The driven foot of a measuring bridge rides over a guide rail, with air pads and tubes in the gap between them. This piece closes one end of the foot against fingers and chips. Both ends need it, which makes 600 a year.

Heights are from the guide's top, and widths are centred on the guide. The guide is 68 mm wide. Its head is 56 mm deep; below that, seen from the front, its left side is cut back to 10 mm right of the middle. This leaves a gap 16 mm high between the head and the keeper, a plate screwed under the foot. The foot is 152 mm wide with rounded edges; its flat end face is about 147 mm wide and reaches from 72 mm below to about 47 mm above. Its opening is 100 mm wide and ends 16 mm above. The piece travels with the foot and must never touch the guide, yet the pads' used air has to get out. It is seen from the front and carries no load.

With no load to carry, a flat sheet is enough. I laser-cut it from 2 mm 5052 aluminium and powder-coat it black; there is nothing to bend.

The plate is 136 mm wide and reaches from the foot's underside to 32 mm above the guide's top. This covers the opening and keeps the edges 8 mm inside the foot's sides, so a small shift in fitting doesn't show. Its upper corners are rounded by 8 mm.

A slot 72 mm wide ends 2 mm above the guide, so there is 2 mm of air on all three sides. That narrows the 16 mm gap above and beside the guide enough to keep fingers out there, and still lets the air escape.

Under the guide's head the slot alone would leave a hole 46 mm wide and 16 mm high, which lets in a finger or chips. A tongue on the plate would hook under the head, and the plate couldn't be lifted off. So I ask the keeper's designer for an aluminium bar at each end, 14 mm high, 44 mm long and 10 mm thick, glued across the keeper's top, flush with its end and with its edge beside the guide. That leaves 2 mm under the head and 4 mm beside the guide, too little for a finger or for any but small chips. The plate's slot stays open at the bottom, so it still lifts off. The model still lacks these bars, and without them the end stays open under the head, so the keeper must get them before the plate is made.

Four M4 screws hold it, 60 mm either side of the middle, where the foot is solid beside and above its opening.

The part in CadQuery (millimetres):

```python
"""Foot plate, drawn lying down: x runs across the guide from its middle, y is the height from its top, and z = 0 is the face on the foot."""

import cadquery as cq

SIDES = (-1, 1)
GUIDE_W = 68
PAD_GAP = 16
CLEARANCE = {3: 3.4, 4: 4.5, 5: 5.5, 6: 6.6, 8: 9, 10: 11}

HEAD_H = 56
KEEPER_Z = -HEAD_H - PAD_GAP  # the underside of the left foot
PLATE_SCREW_SPOTS = [(s * 60, z) for s in SIDES for z in (-58, 20)]
FOOT_PLATE_W, FOOT_PLATE_TOP, FOOT_PLATE_T = 136, 32, 2

gap, half = GUIDE_W / 2 + 2, FOOT_PLATE_W / 2
plate = (
    cq.Workplane("XY")
    .polyline([(-half, KEEPER_Z), (-gap, KEEPER_Z), (-gap, 2), (gap, 2), (gap, KEEPER_Z), (half, KEEPER_Z), (half, FOOT_PLATE_TOP), (-half, FOOT_PLATE_TOP)])
    .close()
    .extrude(FOOT_PLATE_T)
    .edges("|Z and (not >Y)")
    .fillet(2)
    .edges("|Z and >Y")
    .fillet(8)
    .faces(">Z")
    .workplane(origin=(0, 0, 0))
    .pushPoints(PLATE_SCREW_SPOTS)
    .hole(CLEARANCE[4])
)

result = plate
```
